A thumb lever locks a charging plug in its socket and works a switch that stops the current. Datum: its 4 mm pivot pin, x toward the thumb, y up.

- Channel: 11.8 mm wide. Its floor is at y −19 under the thumb, x 31 to 47.
- Catch tooth: locking face at x −53.7, top at y 0.7, floor behind it at y −2.8. The lever must ride over it as the plug goes in, with 2 mm or more to spare lengthwise.
- Rest stop: an edge at y −0.5, x −35 to −32.
- Spring: 6 mm outside, 4.6 inside, top at (36, −5), pushing up with 6 N plus 2 N/mm.
- Switch plunger: at x 24, held at y −1.3 at rest. It opens 0.5 mm lower and has 3 mm of travel left. It must open before the lock frees.
- Pull on the lock: 100 N. Thumb: 20 N at most.
- Outdoors, 20,000 a year.

The lever works as hook, spring seat, switch finger and button, so it is one moulding in glass-filled nylon, 110 mm long and 11 mm wide.

The hook's face is at x −56, which leaves 2.3 mm behind the tooth. Its tip is at y −2.3 and overlaps the tooth by 3 mm. A sloping nose lets it ride over. A heel under the button meets the channel floor after 5°, when the hook has risen 56 × sin 5° = 4.9 mm.

The finger at x 24 moves 2.1 mm in that swing, within the switch's 3. The switch opens when the hook has risen 0.5 × 56 / 24 = 1.2 mm, well before it frees.

The arm is 4.2 mm deep. With the pull 5.1 mm below its middle, it sees 510 / 32 + 100 / 46 = 18 MPa.

A 4 mm web stiffens the arm, and blind holes core the thick hook. The mould parts on the middle plane.

The model, in CadQuery:

```python
"""Latch lever. Its pivot pin, the brief's datum, is at x 39, y 28 here; z 0 is the middle plane."""

from math import radians, tan
import cadquery as cq

CREST = 34.4
PIVOT, PIN, SWING, LEVER_W = (39, 28), 4, 5, 11
HOOK = -17
HOOK_LOW = 25.7
ARM = 4.2
WEB_W = 4
LEVER_LOW = 27.5
CHANNEL_END = 9
BUTTON_END = 85
SPRING_AT = (75, CHANNEL_END)
SPRING_L = 14
PLUNGER = (63, 26.7)


def peg(tip, root, d, draft=0.6):
    """Drafted boss or cored hole: d across at the tip, wider toward the root."""
    axis = cq.Vector(*tip) - cq.Vector(*root)
    wide = d / 2 + axis.Length * tan(radians(draft))
    return cq.Workplane(obj=cq.Solid.makeCone(wide, d / 2, axis.Length, cq.Vector(*root), axis))


x, seat = SPRING_AT[0], SPRING_AT[1] + SPRING_L
swing = cq.Location(cq.Vector(*PIVOT, 0), cq.Vector(0, 0, 1), SWING)
heel = [
    (swing * cq.Location(cq.Vector(u - PIVOT[0], CHANNEL_END + 0.05 - PIVOT[1], 0))).toTuple()[0][:2]
    for u in (82.5, 79.5)
]  # meets the channel's floor

side = (
    cq.Workplane("XY")
    .polyline([
        (68, 32), (BUTTON_END - 1, 23.2), (BUTTON_END, 21.5), *heel, (81.3, 20.7),
        (x + 3.5, seat), (x - 3.3, seat), (x - 4.5, seat + 4), (x - 13, CREST - ARM),
        (HOOK, CREST - ARM), (HOOK, HOOK_LOW), (HOOK - 2, HOOK_LOW), (HOOK - 8, 31), (HOOK - 5, CREST),
    ])
    .lineTo(57, CREST)
    .tangentArcPoint((68, 32), relative=False)
    .wire()
    .val()
)

# one half of the width, its sides leaning in from the middle plane
half_w = LEVER_W / 2
lean = half_w * tan(radians(0.6))
outer = side.offset2D(-lean, "intersection")[0].moved(cq.Location(cq.Vector(0, 0, half_w)))
half = cq.Workplane(obj=cq.Solid.makeLoft([side, outer], True))
half = half.union(peg((*PIVOT, half_w), (*PIVOT, 0), 2 * (4.2 - lean)))

# web, with the finger that works the switch
web = (
    cq.Workplane("XY")
    .polyline([
        (-5, 32), (-2, LEVER_LOW), (PLUNGER[0] - 4, LEVER_LOW),
        (PLUNGER[0] - 2, PLUNGER[1]), (x - 3, PLUNGER[1]), (PLUNGER[0], 32),
    ])
    .close()
    .extrude(WEB_W / 2, taper=0.6)
)

half = (
    half.union(web)
    .cut(peg((*PIVOT, 0), (*PIVOT, half_w), PIN + 0.1))
    .cut(peg((HOOK - 3, 30.8, 1.5), (HOOK - 3, 30.8, half_w), 3.4))
)

lever = half.mirror("XY", union=True).union(peg((x, seat - 3, 0), (x, seat + 1, 0), 3.8, draft=3))

result = lever
```
